A patient-lifting mast stands on a steel crossmember by way of this part, which passes on 709 N m of forward tilt and 146 N m of roll; the yearly need is 100. From the middle of the crossmember's top, 120 mm deep, with x to the left and y to the rear, the mast (welded 6061 box, 100 × 80 mm, wall 3) is centred at (0, 20), M10 bosses lie at (±105, −40) and (±70, 42), and M8 screws rise from below at (±25, 48), inside the mast. Beside it stands a cabinet, 120 × 80 mm and centred at (116, 22), whose cleat takes M5 screws at (108, 54) and (144, 54); an electrics tray takes M6 at (84, 18) and (134, 18), and cable clips M4 at (72, −45) and (136, −45).

The mast is 6061 and must be welded on, so the foot is 6061 too: a 12 mm plate, laser-cut, then drilled and tapped.

Forward tilt lifts the rear. About the front edge the four rear screws have levers of 102 to 108 mm, so 709 N m asks about 1.7 kN of each if they share evenly. The M10 screws drop through 11 mm holes. Nuts inside the mast would be hard to reach and hold, so the M8 screws thread into the plate itself, where 12 mm gives one and a half diameters.

The outline follows what stands on it. It runs 8 mm past the mast's rear wall to leave room for the weld, and left to 176 mm, the cabinet's far side. On the right it ends 17 mm beyond the outer M10, and the rear corner there is cut off, since it lies outside every screw. Tray, cleat and clips get through threads. One more 11 mm hole lies under the mast's middle.

CAD program (CadQuery, mm):

```python
"""Mast foot."""

import cadquery as cq

CROSS_W = 120
CROSS_Y = 570
FOOT_BOLTS = [(-105, -40), (105, -40), (-70, 42), (70, 42)]  # from the crossmember's middle
INNER_BOLTS = [(-25, 48), (25, 48)]
MAST_FOOT_X, MAST_FOOT_T, MAST_FOOT_CORNER = (-122, 176), 12, (40, 90)  # it runs on under the cabinet; its other end follows the bolts
LIFT_LEAD_CLIPS = [(72, -45), (136, -45)]
MAST_Y = 590
CABINET_D = 80
CABINET_WALL = 2
CABINET_Y = 592
TRAY_X = 109
TRAY_Y = 558
TRAY_SCREWS = [(TRAY_X + x, TRAY_Y + 30) for x in (-25, 25)]
CLEAT = (84, 12, 12)
CLEAT_X = 126
CLEAT_SCREWS = 36
CLEAT_Y = CABINET_Y + CABINET_D / 2 - CABINET_WALL - CLEAT[1] / 2
CLEAR = {2.5: 2.9, 3: 3.4, 4: 4.5, 5: 5.5, 6: 6.6, 8: 9, 10: 11}  # ISO 273, medium


def drill(part, at, d):
    """Through holes from the top. Threads are plain at their major diameter."""
    return part.faces(">Z").workplane(origin=(0, 0, 0)).pushPoints(at).hole(d)


(x0, x1), y0, y1 = MAST_FOOT_X, -CROSS_W / 2, CROSS_W / 2 + 8
foot = (
    cq.Workplane("XY")
    .polyline([(x0, y0), (x1, y0), (x1, y1), (x0 + MAST_FOOT_CORNER[0], y1), (x0, y1 - MAST_FOOT_CORNER[1])])
    .close()
    .extrude(MAST_FOOT_T)
    .edges("|Z")
    .fillet(6)
)
foot = drill(foot, FOOT_BOLTS + [(0, MAST_Y - CROSS_Y)], CLEAR[10])
foot = drill(foot, INNER_BOLTS, 8)
foot = drill(foot, [(x, y - CROSS_Y) for x, y in TRAY_SCREWS], 6)
foot = drill(foot, LIFT_LEAD_CLIPS, 4)
foot = drill(foot, [(CLEAT_X + x, CLEAT_Y - CROSS_Y) for x in (-CLEAT_SCREWS / 2, CLEAT_SCREWS / 2)], 5)

result = foot
```
